Inside a high vacuum coater, a light sheet-metal shutter swings through 50° on this part. It must run for years without grease.

- It stands in a reamed 5 mm hole in a 6 mm aluminium bracket. The bracket's back lies on the chamber wall, so nothing may stick out there.
- The shutter has a stainless steel hub with a 6 mm bore; hub and sheet together are 5.86 mm long. They need 0.1 to 0.2 mm of end play.
- A hand-turned aluminium knob with an M4 thread 5.4 mm deep holds the shutter on, and must tighten without pinching it.
- Side loads: up to 19 N from the drive, 5.5 mm off the bracket's face, and 5.5 N from a spring, 11.8 mm off it.
- Two per machine, 600 a year.

Stainless on stainless galls when dry in vacuum, so against this hub I use aluminium bronze CuAl10. It is a small stepped pin, turned from bar.

The root is 5.03 mm, a press fit in the reamed hole, and ends 0.5 mm short of the bracket's back. The journal is 5.95 mm, 0.05 under the hub's bore, and its shoulder seats on the bracket.

The journal is 6 mm long. Hub and sheet take up 5.86, which leaves 0.14 mm of end play when the knob is tight against the journal's end. The M4 stud beyond is 4.3 mm long, with a 1.1 mm groove at its foot so that the knob seats fully.

If both side loads act together, the root is bent with about 170 N mm, or 14 MPa, which bronze bears easily.

A 1.5 mm hole runs right through the pivot along its axis. A solid pivot would shut in air at both ends: in the 0.5 mm pocket behind the root, and in the knob's blind hole once the knob is tight. In high vacuum this air would seep out slowly and hold up the pumping: the 10 mm³ behind the root alone swell to 10 m³ at a millionth of a millibar. The air's way out leads through the knob, so I ask the knob's designer for a like hole, 1.5 mm, through its outer end; without that one the air stays shut in.

The root's stress stays at 14 MPa. At the stud's groove the hole leaves a wall of 0.75 mm. A knob turned by hand with 0.5 N m pulls there with about 600 N, which with the twist makes some 150 MPa; the bronze bears this too.

The part in OpenSCAD (millimetres):

```openscad
// Shutter pivot.

$fn = 96;

FINE_RELIEF = 1.1;  // length of the groove at the stud's foot
PRESS = 0.02;  // the root is 1.5 times this over the reamed hole
SHUTTER_OFF = 11;
BRACKET_T = 6;
KNOB_OFF = SHUTTER_OFF + 1;
PIVOT_STUD = 4.3;
PIVOT_D = 6;
PIVOT_SEAT = 5;

seat = PIVOT_SEAT + 1.5 * PRESS;
body = PIVOT_D - 0.05;
stud = 4;
groove = 3;
lead_in = 0.4;
vent = 1.5;  // hole along the axis: air behind the root leaves through the knob
bottom = 0.5;
top = KNOB_OFF + PIVOT_STUD;

// closed profile of (radius, z), turned about z
rotate_extrude()
    polygon([
        [vent / 2, bottom],
        [seat / 2 - lead_in, bottom],
        [seat / 2, bottom + lead_in],
        [seat / 2, BRACKET_T],
        [body / 2, BRACKET_T],
        [body / 2, KNOB_OFF],
        [groove / 2, KNOB_OFF],
        [groove / 2, KNOB_OFF + FINE_RELIEF],
        [stud / 2, KNOB_OFF + FINE_RELIEF],
        [stud / 2, top - lead_in],
        [stud / 2 - lead_in, top],
        [vent / 2, top]
    ]);
```
